- Task: lead good parts off the end of a conveyor belt and hold three until a pupil takes them.
- Parts: plastic cups, 28 mm in diameter and 20 mm high, sliding flat.
- Datum: the end roller's axis; distances run outward from it and up or down.
- The belt bends round the roller at 14 mm radius. The part's upper lip sits 14 mm out and 7 mm up, between two rails 40 mm apart.
- Two posts, one on each side, stand 52 mm out, their inner faces 38 mm apart. Vertical T-slots in those faces take M3 slot nuts.
- The base plate lies 98 mm below the datum and ends 132 mm out. A carrying handle stands 32 mm high near that end.
- A hand may press on the low end with 100 N.
- 100 a year.

A slope of 40 degrees starts plastic cups sliding on steel with certainty: its tangent is 0.84, against friction of about 0.3. Stainless sheet, 1.5 mm thick, stays smooth under rough use. It is laser-cut and bent, so no tool is needed.

The form is a channel 110 mm long, 38 mm wide and 20 mm high. It fits between the rails with 1 mm each side. The inside is 35 mm wide, so button heads in the walls still let a 28 mm cup pass. The floor is bent up at the low end to a wall that stops the cups; 108 mm remains for three, which need 84 mm. The corners stay open, so no welding follows.

Each side has two 3.4 mm holes, set to lie vertically above each other, 9 mm apart, when the chute slopes. With 100 N on the end wall's top edge, 59 mm from the posts, each of the four screws takes about 330 N.

CAD program (build123d, mm):

```python
"""Chute. A channel along x, with its floor bent up at x = 0 to an end wall that keeps the passed parts; the corners are open.

It is drawn level: x = 0 is the low end, x runs up the slope to the lip, and z = 0 is the floor's underside.
DRIVE_X (the end roller's axis), POST_X and the first number of CHUTE_LIP and CHUTE_TIP are measured from the base plate's middle, negative outward; AXIS_Z, CHUTE_SCREW_Z and their second number are heights above its top face.
"""

import math
from build123d import *

UP = (0, 0, 1)
BACK = (0, 1, 0)
RIGHT = (1, 0, 0)
BELOW = (Align.CENTER, Align.CENTER, Align.MAX)
CLEAR = {3: 3.4, 4: 4.5, 5: 5.5, 6: 6.6, 8: 9.0}
SMALL = 20
LEG_L = 68
AXIS_Z = SMALL + LEG_L + SMALL / 2
DRIVE_X = -268
POST_X = -320
CHUTE_SLOPE, CHUTE_L, CHUTE_W, CHUTE_H, CHUTE_T, CHUTE_R = 40, 110, 38, 20, 1.5, 1.5  # it holds a batch of three samples against its end wall
CHUTE_LIP = (DRIVE_X - 14, AXIS_Z + 7)  # under 2 from the belt, so that a part that tips over the roller lands on it
CHUTE_BEND = CHUTE_R + CHUTE_T
SHEET_CORNER = 2
CHUTE_SCREW_Z = (84, 93)
SLOPE_COS, SLOPE_SIN = math.cos(math.radians(CHUTE_SLOPE)), math.sin(math.radians(CHUTE_SLOPE))
CHUTE_TIP = (CHUTE_LIP[0] - CHUTE_L * SLOPE_COS, CHUTE_LIP[1] - CHUTE_L * SLOPE_SIN)
CHUTE_HOLES = [((POST_X - CHUTE_TIP[0]) * SLOPE_COS + (z - CHUTE_TIP[1]) * SLOPE_SIN, (z - CHUTE_TIP[1]) * SLOPE_COS - (POST_X - CHUTE_TIP[0]) * SLOPE_SIN) for z in CHUTE_SCREW_Z]


def facing(point, way=UP, along=None):
    """A place whose z points along way."""
    return Plane(point, x_dir=along or (BACK if way[0] else RIGHT), z_dir=way).location


def bore(d, depth):
    """A plain hole down from each current place."""
    Cylinder(d / 2, depth, align=BELOW, mode=Mode.SUBTRACT)


with BuildPart() as chute:
    with BuildSketch(Plane.YZ.offset(CHUTE_BEND)) as section:
        Rectangle(CHUTE_W, CHUTE_H, align=(Align.CENTER, Align.MIN))
        fillet(section.vertices().group_by(Axis.Y)[0], CHUTE_BEND)
        with Locations((0, CHUTE_T)):
            RectangleRounded(CHUTE_W - 2 * CHUTE_T, 2 * CHUTE_H, CHUTE_R, align=(Align.CENTER, Align.MIN), mode=Mode.SUBTRACT)
    extrude(amount=CHUTE_L - CHUTE_BEND)
    fillet(chute.edges().filter_by(Axis.Y).group_by(Axis.Z)[-1], SHEET_CORNER)
    with BuildSketch(Plane.XZ) as end_wall:
        Rectangle(2 * CHUTE_BEND, CHUTE_H, align=Align.MIN)
        fillet(end_wall.vertices().group_by(Axis.X)[0].sort_by(Axis.Y)[0], CHUTE_BEND)
        with Locations((CHUTE_T, CHUTE_T)):
            RectangleRounded(2 * CHUTE_H, 2 * CHUTE_H, CHUTE_R, align=Align.MIN, mode=Mode.SUBTRACT)
    extrude(amount=CHUTE_W / 2 - CHUTE_BEND, both=True)
    fillet(chute.edges().filter_by(Axis.X).group_by(Axis.Z)[-1].group_by(Axis.X)[0], SHEET_CORNER)
    with Locations(*[facing((x, CHUTE_W / 2, z), BACK) for x, z in CHUTE_HOLES]):
        bore(CLEAR[3], CHUTE_W)

result = chute.part
```
